A toy robot's upper arm is a hollow link, split lengthwise, between a drum-shaped shoulder and a forearm. The elbow is rigid. This is the half toward the body, on the left.

Depth counts from the split toward the body; the origin is the shoulder's axis.
- The elbow's axis is parallel, 37.8 mm away, 30 degrees forward of straight down.
- The shoulder's shell has a radius of 17.2 and an opening of 13.8 mm for a link 13.6 mm wide. Inside, ribs begin at a depth of 8.2, and a screw tube comes within 8.3 mm of the axis.
- A shoulder boss, 4.8 mm across, crosses the link 12 mm from the axis and holds it against pulls.
- The forearm's skin lies 14.8 mm deep at the elbow and has a round hole of 11.6 mm there.
- A child pulls sideways at the elbow with 70 N.
- The other half is cemented on. 100,000 a year.

The arm has to lock into two shells that close round it, so it has a hub at one end and a cap at the other. I mould the half shell in black ABS, 1.5 mm thick and open at the split, so that it leaves the mould in one pull.

At the shoulder sits a round hub with a radius of 7.7 to 7.85 mm, 7.8 deep. That just clears the ribs and the screw tube, and it can't slip out through the 13.8 mm opening. At the elbow a round cap, which tapers from 11.7 mm at the split to 11.4 mm, rises through the forearm's hole and ends 0.2 mm below its skin. It locates the forearm and shows as a joint.

Between them the closed link is 13.6 mm square with rounded corners. At the shoulder's edge the pull bends it with 70 × (37.8 - 17.2) = 1,440 N mm, about 7 MPa. A 5.0 mm hole takes the boss with little play, so the boss carries a pull at once.

The model, in CadQuery:

```python
"""Left inner upper arm."""

import math
import cadquery as cq

THIN = 1.5  # wall
CORE_DRAFT = 0.6  # of the elbow's cap
PLAY = 0.2  # round the shoulder's boss, on the diameter
BOSS_D = 4.8
UPPER_ARM_L, UPPER_ARM_TILT = 37.8, -30
ELBOW = cq.Vector(
    0,
    UPPER_ARM_L * math.sin(math.radians(UPPER_ARM_TILT)),
    -UPPER_ARM_L * math.cos(math.radians(UPPER_ARM_TILT)),
)
SHOULDER_CAP_D = 15.4
SHOULDER_SCREWS = [(0, 0, 12), (-6.9, 0, -12)]  # the second passes through the upper arm, and takes a pull on it
UPPER_ARM = [(0, -6.8), (6.8, -6.6, 4.6), (6.8, 6.6, 4.6), (0, 6.8)]  # x, across
ELBOW_CAP_D = 11.4
FOREARM = [(0, -52.6), (12, -51.8, 7), (16.7, -44, 14), (17.2, -26.5, 40), (13, -13.4, 11), (6, -9.2, 9), (0, -8.8)]  # radius, y


def slope(degrees):
    return math.tan(math.radians(degrees))


def outline(workplane, points, grow=0.0):
    """The closed wire through the corners, its sides moved outward by grow, except those on the local axes."""
    corners = [cq.Vector(p[0], p[1]) for p in points]
    pairs = list(zip(corners, corners[1:] + corners[:1]))
    turn = math.copysign(1, sum(a.cross(b).z for a, b in pairs))
    sides = [((b - a).normalized(), 0 if a.x == b.x == 0 or a.y == b.y == 0 else grow) for a, b in pairs]
    for k, corner in enumerate(corners):
        (a, by_a), (b, by_b) = sides[k - 1], sides[k]
        sine = a.cross(b).z
        corner = corner + (a * by_b - b * by_a) * (turn / sine)
        radius = points[k][2] if len(points[k]) > 2 else 0
        if not radius:
            workplane = workplane.lineTo(corner.x, corner.y) if k else workplane.moveTo(corner.x, corner.y)
            continue
        radius, half = max(radius + math.copysign(1, sine) * turn * grow, 0.2), math.acos(a.dot(b)) / 2
        reach = radius * math.tan(half)
        first, last = corner - a * reach, corner + b * reach
        middle = corner + (b - a).normalized() * (radius * (1 / math.cos(half) - 1))
        workplane = workplane.lineTo(first.x, first.y).threePointArc((middle.x, middle.y), (last.x, last.y))
    return workplane.close()


def tilted(body):
    return body.rotate((0, 0, 0), (1, 0, 0), UPPER_ARM_TILT)


def upper_arm_form(inset):
    """Half of the upper arm, with the hubs that stand in the shoulder's and the forearm's shells."""
    section = [(-x, *rest) for x, *rest in UPPER_ARM]
    bar = outline(cq.Workplane("XY", origin=(0, 0, -inset)), section, -inset).extrude(-(UPPER_ARM_L - 2 * inset))

    r = SHOULDER_CAP_D / 2
    hub_plane = cq.Plane(origin=(0, 0, 0), xDir=(0, 0, 1), normal=(0, -1, 0))
    hub = outline(
        cq.Workplane(hub_plane), [(0, 0), (r + 0.15, 0), (r, 7.8, 2), (0, 7.8)], -inset
    ).revolve(360, (0, 0, 0), (0, 1, 0))

    forearm = outline(
        cq.Workplane("XY", origin=(0, 0, ELBOW.z)), FOREARM, -(inset + 0.2)
    ).revolve(360, (0, 0, 0), (0, 1, 0))
    cap_r = (ELBOW_CAP_D + 0.3) / 2 - inset
    cap = cq.Workplane(
        obj=cq.Solid.makeCone(cap_r, cap_r - 20 * slope(CORE_DRAFT), 20, ELBOW, cq.Vector(-1, 0, 0))
    ).intersect(forearm)

    return tilted(bar).union(hub).union(cap)


# The hole for the shoulder's second boss
boss_way = tilted(
    cq.Workplane("YZ", origin=(-2, 0, SHOULDER_SCREWS[1][2])).circle((BOSS_D + PLAY) / 2).extrude(-5.5)
)

result = upper_arm_form(0).cut(upper_arm_form(THIN)).cut(boss_way)
```
